We need the outer half of a belt clamp for a worn hip joint, five a year. Take the hip axis as datum, x forward, y up.

Behind it is a 6 mm aluminium plate: a wing 108 mm wide, y = 66 to 114, on a 30 mm neck that runs down to the axis. A leather belt, 3 mm thick and 60 mm wide, lies between, centred at y = 90. Squeeze it by 0.5 mm. Four sleeves, 5.9 mm across and 2.5 mm long, pass through it at (±49, 76.5) and (±49, 103.5), each round an M3 screw from behind that reaches 5.5 mm beyond its sleeve. A fifth screw, at (0, 35), reaches 6 mm beyond the plate. Each belt screw passes 74 N sideways at the proof load and 246 N in misuse.

A stop block on the plate ends at y = 29. The thigh joint sweeps a 40 mm radius, 14 mm above the plate. No screw may show from outside. It is worn in rain and against clothing.

Leather has to be held to a set squeeze, with all screws hidden. The threads carry light clamping, and 246 N sideways is about 15 MPa on 5.5 mm of M3 thread, so acetal is enough: it is light, doesn't corrode and takes M3 threads directly. It is milled from sheet, then turned over for the back.

The outline is 108 × 100 mm with 10 mm bars, from y = 30 to 130. That encloses the belt, puts the lower bar over the fifth screw and clears the stop block by 1 mm. At 12 mm thick it passes 2 mm under the thigh joint.

A way 60.2 mm wide and 2.5 mm deep crosses the back. The sleeves are as long, so the frame seats on them when the leather is squeezed by 0.5 mm. Threads are 6.8 mm deep and blind.

Grooves 6 mm wide and 9 mm deep in the upper and lower bars save about 13 g. The lower one is split to leave 10 mm of solid for its screw. A 1 mm chamfer softens the outer edges.

The model, in FreeCAD:

```python
"""Waist frame."""

import FreeCAD as App
import Part
from FreeCAD import Vector

FRAME_W, FRAME_H, FRAME_BAR, FRAME_AT = 108, 100, 10, 80  # its centre above the hip
FRAME_R, FRAME_INNER_R, FRAME_EDGE = 10, 5, 1
FRAME_T, FRAME_TAP_L, FRAME_DRILL_L = 12, 6.8, 7.4  # M3 from behind
FRAME_SCREW = (0, FRAME_AT - (FRAME_H - FRAME_BAR) / 2)  # into the lower bar
FRAME_GROOVE_W, FRAME_GROOVE_DEPTH = 6, 9  # in the back of the upper and the lower bar, for lightness
FRAME_GROOVES = [(0, 1, 90), (-25, -1, 40), (25, -1, 40)]  # middle, bar, length
BELT_W = 60
BELT_T = 3
BELT_AT = 90
BELT_HOLE_PITCH = (FRAME_W - FRAME_BAR) / 4
BELT_ROW = 13.5
BELT_SCREWS = [(x * BELT_HOLE_PITCH, BELT_AT + y * BELT_ROW) for y in (1, -1) for x in (2, -2)]  # M3 from behind: they draw the side bars onto the belt
BELT_GRIP, BELT_WAY = BELT_T - 0.5, BELT_W + 0.2  # depth and width of the belt's way across the back of the frame
PITCH = {3: 0.5, 4: 0.7, 5: 0.8, 6: 1}


def rounded_block(w, h, r):
    """A block as thick as the frame, about the frame's centre, with rounded upright edges."""
    block = Part.makeBox(w, h, FRAME_T, Vector(-w / 2, FRAME_AT - h / 2, 0))
    upright = [e for e in block.Edges if abs(e.CenterOfMass.z - FRAME_T / 2) < 0.01]
    return block.makeFillet(r, upright)


def slot(x, y, length, width, depth):
    """A slot along x, up from z = 0, of the given overall length."""
    r = width / 2
    s = length / 2 - r
    a, b = Vector(x - s, y - r, 0), Vector(x + s, y - r, 0)
    c, d = Vector(x + s, y + r, 0), Vector(x - s, y + r, 0)
    outline = Part.Wire([
        Part.LineSegment(a, b).toShape(),
        Part.Arc(b, Vector(x + s + r, y, 0), c).toShape(),
        Part.LineSegment(c, d).toShape(),
        Part.Arc(d, Vector(x - s - r, y, 0), a).toShape(),
    ])
    return Part.Face(outline).extrude(Vector(0, 0, depth))


def tapped_hole(d, tap_l, drill_l):
    """The room of a blind thread, up from z = 0: the thread at its major diameter, then the tap drill and its point."""
    core = d - PITCH[d]
    thread = Part.makeCylinder(d / 2, tap_l)
    drill = Part.makeCylinder(core / 2, drill_l - tap_l, Vector(0, 0, tap_l))
    point = Part.makeCone(core / 2, 0, 0.3 * core, Vector(0, 0, drill_l))
    return thread.multiFuse([drill, point])


frame = rounded_block(FRAME_W, FRAME_H, FRAME_R).cut(
    rounded_block(FRAME_W - 2 * FRAME_BAR, FRAME_H - 2 * FRAME_BAR, FRAME_INNER_R))
frame = frame.makeChamfer(FRAME_EDGE, [e for e in frame.Edges if e.CenterOfMass.z > FRAME_T - 0.01])

frame = frame.cut(Part.makeBox(FRAME_W, BELT_WAY, BELT_GRIP, Vector(-FRAME_W / 2, BELT_AT - BELT_WAY / 2, 0)))

for x, bar, length in FRAME_GROOVES:
    y = FRAME_AT + bar * (FRAME_H - FRAME_BAR) / 2
    frame = frame.cut(slot(x, y, length, FRAME_GROOVE_W, FRAME_GROOVE_DEPTH))

hole = tapped_hole(3, FRAME_TAP_L, FRAME_DRILL_L)
for screws, z in (([FRAME_SCREW], 0), (BELT_SCREWS, BELT_GRIP)):
    for x, y in screws:
        frame = frame.cut(hole.translated(Vector(x, y, z)))

result = frame.removeSplitter()
Part.show(result)
```
